Frame and sealed tub of a 20 kW wall-hung inverter: IP65, 15 years outdoors, 60,000 a year. Millimetres from its rear centre, y up, z forward.

- Cover: 370×480, on six M5 screws from behind at (±160,±214), (±171,7), bosses at z=78, each on an O-ring 7×1.5; a tongue 3.5 inside its outline presses 7 high foam down to z=82.
- Heat sink: 296×178 at (0,-11), M4 at (±124.8/±31.2,60), (±136,-48), (±124.8/±41.6,-88); its devices need x ±131, y -40 to 50, and x -131 to -41 down to y=-82.5.
- Inductor box: 272×98 through the rear at (0,144), M4 at (±32/±95,85/203), (±147,99/189), carrying 865 N down.
- Stays: M4 at (±118/±150,-128).
- Power board: z=13, M4 at (-96/-36/74/92,70), (±147,46), (±146,-66), (-20,-107.5/-162.5), (30,-66), (2,56), (57,-157), (140,-140), (149,-113).
- Earths: M5 at (146,-192), (110,216), z=15.
- Underside, y=-230, (x,z): M12 PV (-138/-108/-78/-48,53/24), M12 vent (16,20), M20 (-4/36,50), AC socket (94,36), bore 34, M4 48×28, M5 earth (140,20).
- Floor: M16 (0,-198).
- Left: M16 switch (-167.7,-137,41), recessed; its body inside, 46 in y and 44 in z, must not turn.

One part has to seal a room, locate everything screwed to it and carry 865 N. At 60,000 a year I die-cast it in A380: one shot forms bosses, switch pocket and gasket groove. The rear face, threads and holes are machined, and it is powder-coated.

The floor is 3 mm thick. Two ribs stand 7.5 mm above it along the box's screw rows, at y=85 and 203, and take the hanging load to the side walls. The threads for box and stays are blind, 8.2 deep in bosses 12 high, so those screws open no leak.

The cover screws sit in wells 73 mm deep. The cover's bosses land on the wells' ends metal to metal, so torque doesn't alter the foam's squeeze: 2.5 of 7 mm, or 36 %.

Switch pocket and socket panel are recesses that open to the back, and the tub widens toward its rim, so the die needs no slides for them.

The model, in build123d:

```python
"""Housing. x and y are the brief's; z = 0 is the cover's underside, 86 in front of the rear face, so the brief's z is 86 more."""

import functools
import math
from build123d import *

DRAFT = 1
SLOPE = math.tan(math.radians(DRAFT))
BOSS, BOSS_DRAFT, BLIND_BOSS, ROOT_BLEND, SMALL_BLEND = 8, 2, 12, 1, 0.6
M4_CLEAR = 4.5
PITCH = {3: 0.5, 4: 0.7, 5: 0.8}
HOUSING_TAP = (4, 8.2)
EARTH_TAP = (5, 8.5)
LUG_TAP = (5, 10.5)
WIDTH = 370
HEIGHT = 480
CORNER = 19
WAIST_Y = 7
SEAL_INSET = 3.5
GROOVE_WIDE = 4
GROOVE_FOOT = 3.4
GROOVE_DEEP = 7
COVER_BOND = (110, 216)
RIM_TOP, RIM_FOOT, BACK, FLOOR_THICK, BACK_EDGE = -1.5, -11, -86, 3, 2
FLOOR = BACK + FLOOR_THICK
TUB = [(RIM_FOOT, WIDTH, HEIGHT, CORNER), (-26, 366.5, 473.5, 26), (-46, 363.5, 467.5, 32), (-66, 361.5, 464, 36), (BACK, 360, 462, 38)]
MOUTH = (RIM_TOP, 356, 466, 12)
ROOM = [(-20, 355.4, 465.4, 15), (-33, 355, 463.5, 23), (-48, 354.4, 460.5, 29), (-66, 353.8, 457.5, 32.5), (FLOOR, 353.2, 456, 34.5)]
POCKET_Y, POCKET_HIGH, POCKET_X, POCKET_DRAFT, POCKET_CORNER, POCKET_HEAD = -137, 90, -167, 2, 3, -12.5
PANEL_Y, PANEL_WIDE, PANEL_THICK = -230, 302, 3
WELLS = [(s * x, y) for x, y in ((160, 214), (171, WAIST_Y), (160, -214)) for s in (-1, 1)]
CORNER_WELLS, SIDE_WELLS = [(x, y) for x, y in WELLS if y != WAIST_Y], [(x, y) for x, y in WELLS if y == WAIST_Y]
WELL_TOP = -8
WELL_SEAT = -13
WELL_BORE = 10.5
WELL_COLUMN = 15.5
WELL_FOOT = 19
WELL_WEB = -58
WELL_HOLE, WELL_CORE = 6, 4.5  # cored, then drilled in a jig: the M5 screws have 0.5 of play all round for the two jigs' 0.1 each
RING_SEAT = 10.2
RING_SEAT_DEEP = 1.15
SWITCH_Z = -45
SWITCH_BODY = (46, 44)
BUSH = 16
PV_FIRST, PV_PITCH, PV_COUNT, PV_MALE_Z, PV_TURN = -138, 30, 4, -33, -45
PV_FEMALE_Z = -62
PV_THREAD = 12
PV_X = [PV_FIRST + k * PV_PITCH for k in range(PV_COUNT)]
PORTS = [(-4, -36), (36, -36)]
PORT_THREAD = 20
BREATHER, AC_SOCKET, EARTH_OUT = (16, -66), (94, -50), (140, -66)
AC_SCREWS = (48, 28)
AC_HOLE = 34
HOLE_OVER = 0.3
EARTHS_IN = [(146, -192), COVER_BOND]
EARTH_IN_Z = -71
EARTH_BOSS = 11
FIN_PITCH = 10.4
SINK_SCREWS = [(s * x, y) for x, y in ((12 * FIN_PITCH, 60), (3 * FIN_PITCH, 60), (136, -48), (12 * FIN_PITCH, -88), (4 * FIN_PITCH, -88)) for s in (-1, 1)]
STAGE_Y = 5
STAGE_WINDOW = (262, 90)
REVERSE_AT, REVERSE_BAY = ((STAGE_WINDOW[1] - STAGE_WINDOW[0]) / 2, -66), -82.5  # the reverse diodes' clip, and the lower edge of their bay in the window
BOX_Y = 144
BOX_FLANGE = (304, 127)
BOX_WINDOW = (274, 99.5)
BOX_BEAM = 59
BOX_SCREWS = [(s * x, BOX_Y + t * y) for x, y in ((32, BOX_BEAM), (95, BOX_BEAM), (147, 45))
              for s in (-1, 1) for t in (-1, 1)]  # their bosses stand 9 or more from the power board's terminals
STAY_X = (-134, 134)
STAY_Y = -140
STAY_HOLES = [(-16, STAY_Y + 12), (16, STAY_Y + 12)]
STAY_SCREWS = [(x + u, y) for x in STAY_X for u, y in STAY_HOLES]
FAN_SOCKET = (0, -198)
FAN_SOCKET_THREAD = 16
POWER_Z = -73
PILLARS = [(-147, 46), (147, 46), (-146, -66), (146, -66), (30, -66), (2, 56), (57, -157), (140, -140)]
LINK_X = -20
LINK_Y = -135
LINK_PITCH = (73, 55)
HOLDER_LEGS = [(LINK_X, LINK_Y + t * LINK_PITCH[1] / 2) for t in (1, -1)]
POWER_SCREWS = [*HOLDER_LEGS, (-96, 70), (-36, 70), (74, 70), (92, 70), (149, -113)]
POCKET = Plane((POCKET_X - SLOPE * (SWITCH_Z - BACK), POCKET_Y, SWITCH_Z), (0, 1, 0), (-1, 0, -SLOPE))
FLIP = Rot(180, 0, 0)


def panel(x, z):
    return Plane((x, PANEL_Y - SLOPE * (z - BACK), z), (1, 0, 0), (0, -1, -SLOPE))


def level(z):
    return Plane.XY.offset(z)


def edges_at(body, z):
    """The edges that lie in a level."""
    return body.edges().filter_by(lambda edge: all(abs((edge @ t).Z - z) < 0.01 for t in (0, 0.5, 1)))


def ridges(body, x0, y0, x1, y1, side=1):
    """The sharp outside edges of a body that lie within a rectangle; with side -1, its sharp inside edges."""
    sides = {}
    for face in body.faces():
        for edge in face.edges().filter_by(lambda edge: edge.length and all(x0 < (edge @ t).X < x1 and y0 < (edge @ t).Y < y1 for t in (0, 1))):
            sides.setdefault(edge, []).append(face.normal_at(edge @ 0.5))
    return ShapeList(edge for edge, (a, *b) in sides.items() if b and a.dot(b[0]) < 0.85 and side * a.cross(b[0]).dot(edge % 0.5) > 0)


def lofted(rows, at=(0, 0)):
    """A body through rounded rectangles: z, width, height, corner radius."""
    with BuildPart() as body:
        for z, wide, high, corner in rows:
            with BuildSketch(level(z)), Locations(at):
                RectangleRounded(wide, high, corner)
        loft(ruled=len(rows) == 2)
    return body.part


def band(line, z0, wide0, z1, wide1, blend=0):
    """A closed band along a rounded rectangle: a groove, tongue or gasket; its edges at z1 may be blended."""
    wide, high, corner = line
    rows = lambda s: [(z, wide + s * w, high + s * w, corner + s * w / 2) for z, w in ((z0, wide0), (z1, wide1))]
    with BuildPart() as ring:
        add(lofted(rows(1)))
        add(lofted(rows(-1)), mode=Mode.SUBTRACT)
        if blend:
            fillet(edges_at(ring, z1), blend)
    return ring.part


def bosses(places, root, tip, across, draft=BOSS_DRAFT, blend=0):
    """Drafted round bosses or core pins, with their diameter and their blend at the tip."""
    with BuildPart() as pins:
        with BuildSketch(level(tip)), Locations(*places):
            Circle(across / 2)
        extrude(amount=root - tip, taper=-draft)
        if blend:
            fillet(edges_at(pins, tip), blend)
    return pins.part


def rib(a, b, root, tip, thick, draft=BOSS_DRAFT):
    """A drafted rib from a to b, with its thickness at the tip."""
    grow = 2 * abs(root - tip) * math.tan(math.radians(draft))
    with BuildPart() as web:
        for z, wide in ((tip, thick), (root, thick + grow)):
            with BuildSketch(level(z)):
                SlotCenterPoint(((a[0] + b[0]) / 2, (a[1] + b[1]) / 2), b, wide)
        loft(ruled=True)
    return web.part


def tap_drill(size, deep):
    """The drill for a blind thread, and how deep its full diameter goes."""
    return round(size - PITCH[size], 1), deep + 1.6 * PITCH[size]


def tapped(size, deep):
    """A blind tapped hole down from z = 0: the thread, the run-out and the drill's point."""
    drill, drilled = tap_drill(size, deep)
    core = drill / 2
    with BuildPart() as hole:
        with BuildSketch(Plane.XZ):
            Polygon((0, 0), (0, -drilled - 0.6 * core), (core, -drilled), (core, -deep), (size / 2, -deep), (size / 2, 0), align=None)
        revolve()
    return hole.part


def outline(boxes, corner):
    """Rectangles x0, y0, x1, y1 run together, with rounded corners."""
    with BuildSketch() as shape:
        for x0, y0, x1, y1 in boxes:
            with Locations((x0, y0)):
                Rectangle(x1 - x0, y1 - y0, align=Align.MIN)
        fillet(shape.vertices(), corner)
    return shape.sketch


SEAL_LINE = (WIDTH - 2 * SEAL_INSET, HEIGHT - 2 * SEAL_INSET, CORNER - SEAL_INSET)


def recess(plane, wide, grow, corner, draft):
    """A pocket in a side wall, open to the back, with its floor on the plane; grown by a wall, it is what stands inside."""
    foot, head = BACK - 1, POCKET_HEAD + grow
    half = lambda z: wide / 2 + grow - (z - BACK) * math.tan(math.radians(draft))
    outward = Vector(plane.z_dir.X, plane.z_dir.Y).normalized()
    with BuildPart() as body:
        with BuildSketch(Plane((plane.origin.X, plane.origin.Y), Vector(0, 0, 1).cross(outward), outward)) as mouth:
            Polygon((-half(foot), foot), (half(foot), foot), (half(head), head), (-half(head), head), align=None)
            fillet(mouth.vertices().group_by(Axis.Y)[-1], corner + grow)
        extrude(amount=30, both=True)
        split(bisect_by=plane.offset(-grow))
        fillet(body.faces().filter_by(plane)[0].edges().sort_by(Axis.Z)[1:], ROOT_BLEND + grow)
    return body.part


ABOUT_POCKET = (-WIDTH, POCKET_Y - 0.6 * POCKET_HIGH, 0, POCKET_Y + 0.6 * POCKET_HIGH)
ABOUT_WAIST = (-WIDTH, WAIST_Y - WELL_COLUMN, WIDTH, WAIST_Y + WELL_COLUMN)
ABOUT_BEAMS, ABOUT_PADS = (-BOX_FLANGE[0] / 2, 0, BOX_FLANGE[0] / 2, HEIGHT), (0, -HEIGHT, EARTH_OUT[0] + BOSS, PANEL_Y + 2 * BOSS)


@functools.cache
def housing_outside():
    with BuildPart() as body:
        add(lofted(TUB))
        fillet(body.edges().group_by(Axis.Z)[0], BACK_EDGE)
        add(lofted([TUB[0], (RIM_TOP, WIDTH - 0.4, HEIGHT - 0.4, CORNER - 0.2)]))
        add(recess(POCKET, POCKET_HIGH, 0, POCKET_CORNER, POCKET_DRAFT), mode=Mode.SUBTRACT)
        add(recess(panel(0, SWITCH_Z), PANEL_WIDE, 0, POCKET_CORNER, POCKET_DRAFT), mode=Mode.SUBTRACT)
        fillet(ridges(body, *ABOUT_POCKET).filter_by_position(Axis.Z, BACK - 1, RIM_FOOT - 0.2), ROOT_BLEND)
    return body.part


@functools.cache
def housing_room():
    """The sealed room, as the die's core forms it"""
    with BuildPart() as room:
        add(lofted(ROOM))
        add(lofted([ROOM[0], MOUTH]))
        # the columns round the side screws' wells blend into the walls, and end under the mouth
        add(bosses(SIDE_WELLS, BACK, 0, WELL_COLUMN + 2 * SLOPE * WELL_TOP, DRAFT), mode=Mode.SUBTRACT)
        fillet(ridges(room, *ABOUT_WAIST).filter_by_position(Axis.Z, FLOOR + 1, RIM_TOP - 1), 2 * SMALL_BLEND)
        add(split(lofted([ROOM[0], MOUTH]), level(WELL_TOP), mode=Mode.PRIVATE))
        add(recess(POCKET, POCKET_HIGH, PANEL_THICK, POCKET_CORNER, POCKET_DRAFT), mode=Mode.SUBTRACT)
        add(recess(panel(0, SWITCH_Z), PANEL_WIDE, PANEL_THICK, POCKET_CORNER, POCKET_DRAFT), mode=Mode.SUBTRACT)
        # the corner screws' columns stand free; a web ties their feet to the wall
        add(bosses(CORNER_WELLS, BACK, WELL_TOP, WELL_COLUMN, DRAFT), mode=Mode.SUBTRACT)
        add(bosses(CORNER_WELLS, BACK, WELL_WEB, WELL_FOOT, DRAFT), mode=Mode.SUBTRACT)
        add([rib((x, y), (x + math.copysign(12, x), y + math.copysign(13, y)), BACK, WELL_WEB, 7, DRAFT) for x, y in CORNER_WELLS], mode=Mode.SUBTRACT)
        # bosses for the power board, the earth wires, and for what is screwed on from behind
        add([bosses(POWER_SCREWS + PILLARS, BACK, POWER_Z, BOSS), bosses(EARTHS_IN, BACK, EARTH_IN_Z, EARTH_BOSS, 1.5),
             bosses(BOX_SCREWS + STAY_SCREWS, BACK, BACK + BLIND_BOSS, BOSS)], mode=Mode.SUBTRACT)
        # ribs that carry the inductor box and the hanger's load to the side walls
        beams = [rib((-WIDTH / 2, y), (WIDTH / 2, y), BACK, BACK + BLIND_BOSS - 1.5, 2.5, 3) for y in (BOX_Y - BOX_BEAM, BOX_Y + BOX_BEAM)]
        # ribs that keep the switch from turning
        keys = [rib((POCKET_X - 5, y), (POCKET_X + 7, y), BACK, SWITCH_Z + 15, 2, DRAFT)
                for y in (POCKET_Y + s * (SWITCH_BODY[0] / 2 + 2.2) for s in (-1, 1))]
        # pads behind the blind screws in the socket panel
        tops = [(AC_SOCKET[0] + s * AC_SCREWS[0] / 2, AC_SOCKET[1] + AC_SCREWS[1] / 2 + 5) for s in (-1, 1)] + [(EARTH_OUT[0], EARTH_OUT[1] + 6)]
        pads = [rib((x, PANEL_Y - 5), (x, PANEL_Y + 9.5), BACK, top, BOSS, DRAFT / 2) for x, top in tops]
        add(beams + keys + pads, mode=Mode.SUBTRACT)
        fillet(room.edges().group_by(Axis.Z)[0], ROOT_BLEND)
        for place in (ABOUT_POCKET, ABOUT_BEAMS, ABOUT_PADS):  # the spot-faced bosses keep their edges
            fillet(ridges(room, *place) - edges_at(room, POWER_Z) - edges_at(room, EARTH_IN_Z), SMALL_BLEND)
    return room.part


def stage_field():
    """The part of the sink that carries devices: the row of the stages, and under its left end the bay of the reverse diodes"""
    x, y = (size / 2 for size in STAGE_WINDOW)
    return outline([(-x, STAGE_Y - y, x, STAGE_Y + y), (-x, REVERSE_BAY, REVERSE_AT[0] + y, STAGE_Y)], 5)


def housing_windows(depth):
    """The windows for sink and inductor box, from the housing's back to a depth; they widen inward"""
    with BuildPart() as windows:
        with BuildSketch(level(BACK)):
            add(stage_field())
            with Locations((0, BOX_Y)):
                RectangleRounded(*BOX_WINDOW, 5)
        extrude(amount=depth, taper=-math.copysign(5, depth))
    return windows.part.solids()


def housing_openings():
    """The gasket's groove, the cover screws' cored holes with the seats of their O-rings, and the windows"""
    return [band(SEAL_LINE, RIM_TOP, GROOVE_WIDE, RIM_TOP - GROOVE_DEEP, GROOVE_FOOT, SMALL_BLEND),
            bosses(WELLS, WELL_TOP, WELL_TOP - RING_SEAT_DEEP, RING_SEAT, 8, SMALL_BLEND), bosses(WELLS, WELL_TOP - RING_SEAT_DEEP, WELL_SEAT, WELL_CORE, 4),
            *housing_windows(FLOOR_THICK)]


def housing_wells():
    return bosses(WELLS, BACK, WELL_SEAT, WELL_BORE, DRAFT, SMALL_BLEND)


@functools.cache
def housing_casting():
    with BuildPart() as housing:
        add(housing_outside())
        add(housing_room(), mode=Mode.SUBTRACT)
        add([*housing_openings(), housing_wells()], mode=Mode.SUBTRACT)
    return housing.part


AC_SCREW_SEATS = [panel(*AC_SOCKET).location * Pos(s * AC_SCREWS[0] / 2, t * AC_SCREWS[1] / 2) for s in (-1, 1) for t in (-1, 1)]
PV_SEATS = [panel(x, z).location * Rot(0, 0, PV_TURN) for z in (PV_MALE_Z, PV_FEMALE_Z) for x in PV_X]
PORT_SEATS = [panel(*at).location for at in PORTS]
BREATHER_SEAT, AC_SEAT, FAN_SOCKET_SEAT = panel(*BREATHER).location, panel(*AC_SOCKET).location, Pos(*FAN_SOCKET, FLOOR)
GLANDS = [(PV_SEATS + [BREATHER_SEAT], PV_THREAD + HOLE_OVER), ([POCKET.location], BUSH + HOLE_OVER), ([FAN_SOCKET_SEAT], FAN_SOCKET_THREAD + HOLE_OVER),
          (PORT_SEATS, PORT_THREAD + HOLE_OVER), ([AC_SEAT], AC_HOLE)]  # gland holes M12, M16 and M20, and the AC socket's

with BuildPart() as housing:
    add(housing_casting())
    with Locations(*[Pos(*at, POWER_Z) for at in POWER_SCREWS + PILLARS], *[Pos(*at, BACK) * FLIP for at in BOX_SCREWS + STAY_SCREWS], *AC_SCREW_SEATS):
        add(tapped(*HOUSING_TAP), mode=Mode.SUBTRACT)
    with Locations(*[(*at, EARTH_IN_Z) for at in EARTHS_IN]):
        add(tapped(*LUG_TAP), mode=Mode.SUBTRACT)
    with Locations(panel(*EARTH_OUT)):
        add(tapped(*EARTH_TAP), mode=Mode.SUBTRACT)
    with Locations(*[(*at, FLOOR) for at in SINK_SCREWS]):
        Hole(M4_CLEAR / 2, FLOOR_THICK)
    with Locations(*[(*at, WELL_TOP) for at in WELLS]):
        Hole(WELL_HOLE / 2, WELL_TOP - WELL_SEAT)
    for seats, size in GLANDS:
        with Locations(*seats):
            Hole(size / 2, PANEL_THICK + 0.5)

result = housing.part
```
